First gear of a truck's traction drive, on the motor's shaft inside an oil bath.

- It drives a helical gear with 85 teeth, normal module 2.5, helix 12° right-hand, 20 mm wide, at 130.35 mm centres; that stage reduces 5:1.
- Shaft: 20 mm seat, 19.5 mm long, between a 25 mm shoulder and an M17 thread for a lock nut; key 6 x 6 x 18.
- It goes on after the gearbox is in place, from the case's open side.
- Peak torque 24 Nm in both directions, whether driving or braking; top speed 3,900 rpm.
- Forty trucks a year, each run in long shifts.

Seventeen teeth give the 5:1 stage at the stated centres. The helix makes the gear behave like one of about 18 teeth, so the roots are not undercut. Its own helix is left-hand, to mesh with the right-hand gear. The tip diameter is 48.4 mm.

The force is modest: 24 Nm at a 21.7 mm radius is 1.1 kN, some 70 MPa at the tooth root. Wear decides the material, since at full speed each tooth meets its mate 234,000 times an hour. I therefore hob it from 16MnCr5, case-harden it, and grind the bore afterwards.

There is no hub. The gear is 20 mm long, half a millimetre more than its seat, so the nut clamps the gear against the shoulder and doesn't stop on the shaft. That also holds the helix's axial push of about 230 N. About 5.5 mm of steel remains between keyway and tooth root.

CAD program (CadQuery, mm):

```python
"""Motor pinion."""

import math
import cadquery as cq

DRIVE_MODULE, HELIX = 2.5, 12
MOTOR_PINION_TEETH = 17
FIRST_STAGE_WIDTH = 20
BACKLASH = 0.12


def sin(angle):
    return math.sin(math.radians(angle))


def cos(angle):
    return math.cos(math.radians(angle))


def tan(angle):
    return math.tan(math.radians(angle))


def polar(r, angle):
    return r * cos(angle), r * sin(angle)


def teeth(module, count, helix=0, turn=0):
    """An involute gear's outline at 20 degrees, with a tooth at the angle turn from +x."""
    pitch, pressure = module * count / 2 / cos(helix), math.atan(tan(20) / cos(helix))
    base, tip, root = pitch * math.cos(pressure), pitch + module, pitch - module * 1.25

    def half(r):
        roll = math.acos(min(base / r, 1))
        return math.degrees((math.pi / 2 - BACKLASH / module) / count + math.tan(pressure) - pressure - math.tan(roll) + roll)

    low = max(base, root + 0.3 * module)
    flank = [(r, half(r)) for r in (low + (tip - low) * f for f in (0, 0.4, 1))]
    foot = (root, min(half(low) + math.degrees(0.12 * module / root), 180 / count * 0.95))
    outline = cq.Workplane("XY")
    for k in range(count):
        middle = 360 * k / count + turn
        rise = [polar(r, middle - a) for r, a in (foot, *flank)]
        fall = [polar(r, middle + a) for r, a in (foot, *flank)][::-1]
        outline = outline.lineTo(*rise[0]) if k else outline.moveTo(*rise[0])
        outline = (
            outline.lineTo(*rise[1])
            .threePointArc(rise[2], rise[3])
            .lineTo(*fall[0])
            .threePointArc(fall[1], fall[2])
            .lineTo(*fall[3])
        )
    return outline.close()


def toothed(module, count, width, helix):
    """The toothed part of a gear; a helical tooth lies on +x at mid width."""
    twist = math.degrees(width * sin(helix) / (module * count / 2))
    return teeth(module, count, helix, -twist / 2).twistExtrude(width, twist)


def keyway(width, to):
    """DIN 6885 way on the +x side of a hub."""
    return cq.Workplane("XY").box(to, width, 400, centered=(False, True, True))


def make_motor_pinion():
    bore = cq.Workplane("XY", origin=(0, 0, -10)).circle(20 / 2).extrude(40)
    return (
        toothed(DRIVE_MODULE, MOTOR_PINION_TEETH, FIRST_STAGE_WIDTH, helix=-HELIX)
        .cut(bore)
        .cut(keyway(6, 12.8))
    )


result = make_motor_pinion()
```
